Lower bodywork for the rear of a show robot, 400 mm square with 50 mm corners; ten a year. Datum: floor under the centre; y out through this end, z up, x to the right when facing along y.

- It covers the end from x = 122, where a separate corner is bonded on, round the other corner to a side panel at y = 122.
- Height: z = 17 to the deck at 138. M4 screws come down at (±105, 188), (-136, 188) and (-188, 136).
- Base plate: top at z = 24; an M4 screw comes up at (-188, 136).
- Bumper: 272 mm long, z = 18 to 38, moves inward.
- Sensor window: a triangle with its apex at x = 122, z = 107 and sides 29° from upright; half lies in this piece.
- Posts, 10 mm across, at (±62, 173) can back it against knocks.
- Two 2.5 mm trim screws show at x = -105 and -122, z = 48.

At ten a year a mould can't pay, so the shell is printed in PETG and painted. It is printed upside down: the 20 mm top flange lies on the bed and the 3 mm wall rises from it. The piece is 322 mm long and lies diagonally across the bed, which is why the other corner is bonded on.

M4 threads are heat-set inserts, in 11 mm bosses under the flange and in a column that reaches down to the base plate. Two ribs end 0.5 mm from the posts, so a knock on the long wall passes to the frame.

The bumper's notch leaves 3 mm beyond the bar's end and 1 mm above it. Half the triangle is cut at the seam. The trim screws bite into small cones behind the wall, since 3 mm alone would hold little thread.

CAD program (CadQuery, mm):

```python
"""Rear shell. An end shell with bosses for the two screws that show over the bar."""

import math
import cadquery as cq

HALF = 200  # half the side of the body
CORNER_R = 50
SKIRT_Z = 17  # ground clearance of the shells
SHELL_TOP = 138
SEAM = 122  # from the middle of a face to its seams
SHELL_EDGE = 1.5
TRIANGLE_Z = 107  # apex of the sensor window, which lies on the seam line
TRIANGLE_ANGLE = 29
TRIM_X, TRIM_Z = (105, 122), 48  # two screw heads over the bar, both on the -x side
WALL = 3
FLANGE_W, FLANGE_MITRE = 20, 8  # inward flanges of shells and band
SHELL_FLANGE_T = 5
FIXING = 188  # line of the shell screws
TOP_FIXINGS = (105, 136)  # along a face
BOSS_D, BOSS_H = 11, 10
INSERT_D = 5
INSERT_HOLE = 8
BED_TURN = 45  # turns the finished piece about z from the brief's datum, to lie diagonally across the printer's bed
RIB_GAP = 0.5  # from the end shell's ribs to the pillars that back them
STRIP_PILOT_D = 2
BASE_Z = 20
BASE_T = 4
BASE_TOP = BASE_Z + BASE_T
PILLAR_AT = (62, 173)
PILLAR_AF = 10
BAR_L = 272
BAR_Z = 18
BAR_H = 20
BAR_GAP = 1
BAR_END_GAP = 3


def plan(half, bottom, top):
    """The body's outline, or one that runs parallel inside it, as a block between two heights."""
    return (
        cq.Workplane("XY", origin=(0, 0, bottom))
        .rect(2 * half, 2 * half)
        .extrude(top - bottom)
        .edges("|Z")
        .fillet(CORNER_R - HALF + half)
    )


def span(xs, ys, zs):
    """A box between two values on each axis."""
    size = [b - a for a, b in (xs, ys, zs)]
    return cq.Workplane("XY").box(*size, centered=False).translate((xs[0], ys[0], zs[0]))


def pegs(points, z, d, depth):
    """Upright cylinders that reach down from z."""
    return cq.Workplane("XY", origin=(0, 0, z)).pushPoints(points).circle(d / 2).extrude(-depth)


# The screws of this piece, which runs from the corner at -x to the seam at +x
CORNER_FOOT = (-FIXING, TOP_FIXINGS[1])
TOP_SCREWS = [(TOP_FIXINGS[0], FIXING), (-TOP_FIXINGS[0], FIXING), (-TOP_FIXINGS[1], FIXING), CORNER_FOOT]

# Wall and top flange
end = (
    plan(HALF, SKIRT_Z, SHELL_TOP)
    .faces("<Z or >Z")
    .edges()
    .chamfer(SHELL_EDGE)
    .cut(plan(HALF - WALL, SKIRT_Z, SHELL_TOP - SHELL_FLANGE_T))
    .cut(plan(HALF - FLANGE_W, SHELL_TOP - SHELL_FLANGE_T, SHELL_TOP))
    .intersect(span((-HALF, SEAM), (SEAM, HALF), (0, SHELL_TOP)))
)

# Screw bosses, and a column on the inner wall with a hole for an insert in its foot
column = span(
    (-(HALF - WALL), -(FIXING - BOSS_D / 2)),
    (CORNER_FOOT[1] - BOSS_D / 2, CORNER_FOOT[1] + BOSS_D / 2),
    (BASE_TOP, SHELL_TOP),
)
end = (
    end.union(pegs(TOP_SCREWS, SHELL_TOP, BOSS_D, BOSS_H))
    .union(column)
    .cut(pegs([CORNER_FOOT], BASE_TOP + INSERT_HOLE, INSERT_D, INSERT_HOLE))
    .cut(pegs(TOP_SCREWS, SHELL_TOP, INSERT_D, INSERT_HOLE))
)

# Two ribs
for x in (-PILLAR_AT[0], PILLAR_AT[0]):
    end = end.union(
        span(
            (x - WALL / 2, x + WALL / 2),
            (PILLAR_AT[1] + PILLAR_AF / 2 + RIB_GAP, HALF - WALL),
            (BAR_Z + BAR_H + 2 * BAR_GAP, SHELL_TOP),
        )
    )

# Triangular sensor window and the notch for the bumper
foot = (TRIANGLE_Z - SKIRT_Z) * math.tan(math.radians(TRIANGLE_ANGLE))
window = (
    cq.Workplane("XZ", origin=(0, HALF, 0))
    .polyline([(SEAM, TRIANGLE_Z), (SEAM - foot, SKIRT_Z), (SEAM + foot, SKIRT_Z)])
    .close()
    .extrude(CORNER_R - BOSS_D)
)
notch_x = BAR_L / 2 + BAR_END_GAP
notch = span((-notch_x, notch_x), (HALF - CORNER_R + BOSS_D, HALF), (0, BAR_Z + BAR_H + BAR_GAP))
end = end.cut(window).cut(notch)

# Bosses and pilot holes of the trim screws
for x in TRIM_X:
    boss = cq.Solid.makeCone(
        BOSS_D / 2 + 2,
        BOSS_D / 2 - 2,
        4,
        pnt=cq.Vector(-x, HALF - WALL, TRIM_Z),
        dir=cq.Vector(0, -1, 0),
    )
    end = end.union(cq.Workplane(obj=boss))
pilots = (
    cq.Workplane("XZ", origin=(0, HALF, 0))
    .pushPoints([(-x, TRIM_Z) for x in TRIM_X])
    .circle(STRIP_PILOT_D / 2)
    .extrude(BOSS_H)
)
end = end.cut(pilots)

# Mitre of the flange at the seam
mitre = (
    cq.Workplane("XY")
    .rect(FLANGE_MITRE, FLANGE_MITRE)
    .extrude(SHELL_TOP)
    .rotate((0, 0, 0), (0, 0, 1), 45)
    .translate((SEAM, HALF - FLANGE_W, 0))
)

result = end.cut(mitre).rotate((0, 0, 0), (0, 0, 1), BED_TURN)
```
